Under 107 keycaps, this part gives snap, return and contact. x is from the centre, y from the keyboard's front, heights from the contact film below.

- Keys at x = 19(u − 9.75) mm. y 194: u 0.5, 2.5–5.5, 7–10, 11.5–14.5, 16–19. y 175: 16–19. y 156: 0.5–14.5, 16–19. y 137: 0.75, 2–13, 16–19. y 127.5: 14. y 118: 0.875, 2.25–12.25, 16–19. y 99: 1.125, 2.75–11.75, 13.625, 16–18. y 89.5: 19. y 80: 0.5–2.5, 6.5, 10.5–14.5, 16.5, 18. y 61: 0.5–2.5, 12.5–14.5.
- Plunger nose: 7 mm round, at 4.7 mm, travel 3.5 mm, no rattle.
- Film closes after 0.075 mm, before full travel.
- Snap 0.4–0.8 N.
- Contact film, without its tails: 375 × 157 mm, y 50–207.
- Case ribs: at 0.8 mm.
- Pegs, 3 mm: (u, y) 12, 175; 3, 175; 4, 66.7; 15.25, 70.5; 15.25, 184.5.
- Bosses, 6 mm: y 175, u 1, 6, 11, 14. Bosses, 4.6 mm: y 108.5, u 3, 7, 11; y 127.5, u 17.5.
- 3,000 a year.

A single silicone sheet, compression moulded at 40 Shore A, replaces 107 springs and lines all of them up on five pegs. The web is 0.8 mm thick, so the ribs hold it flat.

Each dome is 12 mm across at its foot and 5.0 mm high. The plunger rests at 4.7 mm, so every dome is pressed 0.3 mm and no cap rattles. The crown is 7 mm across like the nose, and the load enters squarely. The wall is the part that buckles. Its 0.65 mm is measured horizontally; square to the slope it is 0.59 mm thick in its lower half and 0.44 mm in its upper half. I estimate the snap at about 0.65 N, to be tested on first mouldings.

A 2.5 mm stub hangs inside the crown. It meets the film after 2.7 mm of travel and closes the contact at 2.8 mm, which leaves 0.7 mm of travel in reserve.

Trapped air would stiffen the keys, so a groove 1.5 mm wide and 0.3 mm deep runs under each row of domes to the sheet's ends.

CAD program (FreeCAD, mm):

```python
"""Dome sheet."""

import FreeCAD as App
import Part
from FreeCAD import Vector

KB_W = 396
SEAM = 9
WELL_Z = 17.5
WELL_T = 1.8
CATCH_Z = WELL_Z - WELL_T
PITCH, FIELD_W, FIELD_Y, TRAVEL = 19, 19.5, 70.5, 3.5
RUNS = {  # cap: its (width, depth), (height, tilt), and runs of (first place, row, count)
    "Top row key": ((1, 1), (9.5, 4), [(0, 6, 1), (2, 6, 4), (6.5, 6, 4), (11, 6, 4), (0, 4, 15), (15.5, 6, 4), (15.5, 5, 4), (15.5, 4, 4)]),
    "Upper row key": ((1, 1), (9, 0), [(1.5, 3, 12), (15.5, 3, 4)]),
    "Home row key": ((1, 1), (8.5, -4), [(1.75, 2, 11), (15.5, 2, 4)]),
    "Lower row key": ((1, 1), (8.7, -8), [(2.25, 1, 10), (15.5, 1, 3), (0, 0, 3), (10, 0, 5), (17.5, 0, 1), (0, -1, 3), (12, -1, 3)]),
    "Tab key": ((1.5, 1), (9, 0), [(0, 3, 1)]),
    "Caps key": ((1.75, 1), (8.5, -4), [(0, 2, 1)]),
    "Left shift key": ((2.25, 1), (8.7, -8), [(0, 1, 1)]),
    "Right shift key": ((2.75, 1), (8.7, -8), [(12.25, 1, 1)]),
    "Space bar": ((7, 1), (9.3, -8), [(3, 0, 1)]),
    "Zero key": ((2, 1), (8.7, -8), [(15.5, 0, 1)]),
    "Enter key": ((1, 2), (8.7, 0), [(13.5, 2, 1)]),
    "Pad enter key": ((1, 2), (8.7, 0), [(18.5, 0, 1)]),
}
BARB_H = 1.7


def cell(u, row):
    return Vector((u - FIELD_W / 2) * PITCH, FIELD_Y + row * PITCH, 0)


KEYS = [(name, u + i + w / 2, row + d / 2) for name, ((w, d), _, runs) in RUNS.items() for u, row, count in runs for i in range(count)]
DOMES = [cell(u, row) for _, u, row in KEYS]
FILM_T, FILM_GAP = 0.1, 0.075  # the polyester closes the gap with 0.15 N, so a key types as its dome snaps
FILM_W, FILM_Y, MAT_T = 375, (50, 207), 0.8
ROW_Z = SEAM + FILM_T + FILM_GAP
MAT_Z = ROW_Z + FILM_T
DOME_D, KNEE_D, CROWN_D, CROWN_T, DOME_WALL, STUB_D = 12, 10.5, 7, 1, 0.65, 2.5  # 40 Shore A: gives way at 0.65 N, returns with 0.4 N
PRELOAD, OVERTRAVEL, VENT = 0.3, 0.7, (1.5, 0.3)
PEGS = [cell(12, 5.5), cell(3, 5.5), cell(4, -0.2), cell(15.25, 0), cell(15.25, 6)]
PEG_D, FILM_FLOAT = 3, 1  # the sheet fits closely on all five pegs, and clears the bosses by FILM_FLOAT all round
FIELD_SCREWS = [cell(u, 5.5) for u in (1, 6, 11, 14)]
WELL_SCREWS = [cell(u, 2) for u in (3, 7, 11)] + [cell(17.5, 3)]  # among the keys, they hold the cases together against the domes
BOSS, SMALL_BOSS = (6, 2.3), (4.6, 1.7)  # outside and pilot, for 2.9 and 2.2 screws

snug = PEG_D + 0.2
sheet = Part.makeBox(FILM_W, FILM_Y[1] - FILM_Y[0], MAT_T, Vector(-FILM_W / 2, FILM_Y[0], 0))
corners = [e for e in sheet.Edges if abs(e.Vertexes[0].Z - e.Vertexes[1].Z) > MAT_T / 2]
sheet = sheet.makeFillet(2, corners)
for places, d in (
    (FIELD_SCREWS, BOSS[0] + 2 * FILM_FLOAT),
    (WELL_SCREWS, SMALL_BOSS[0] + 2 * FILM_FLOAT),
    (PEGS, snug),
    (DOMES, DOME_D - 2 * DOME_WALL),
):
    sheet = sheet.cut([Part.makeCylinder(d / 2, MAT_T, place) for place in places])

top, stub = CATCH_Z - BARB_H + PRELOAD - MAT_Z, PRELOAD + TRAVEL - OVERTRAVEL - FILM_GAP
under = top - CROWN_T
# the bell stands on the sheet, round the rim of its hole
bell = [(DOME_D / 2, MAT_T), (KNEE_D / 2, (MAT_T + under) / 2), (CROWN_D / 2, under)]
profile = [
    *bell, (CROWN_D / 2, top), (0, top), (0, stub), (STUB_D / 2, stub), (STUB_D / 2 + 0.2, under),
    *[(r - DOME_WALL, z) for r, z in reversed(bell)],
]
outline = Part.makePolygon([Vector(r, 0, z) for r, z in profile + profile[:1]])
dome = Part.Face(outline).revolve(Vector(0, 0, 0), Vector(0, 0, 1), 360)
sheet = sheet.multiFuse([dome.translated(place) for place in DOMES])

# the air under each row of domes leaves at the sheet's ends
vents = [
    Part.makeBox(KB_W, *VENT, Vector(-KB_W / 2, y - VENT[0] / 2, 0))
    for y in sorted({place.y for place in DOMES})
]

result = sheet.cut(vents)
Part.show(result)
```
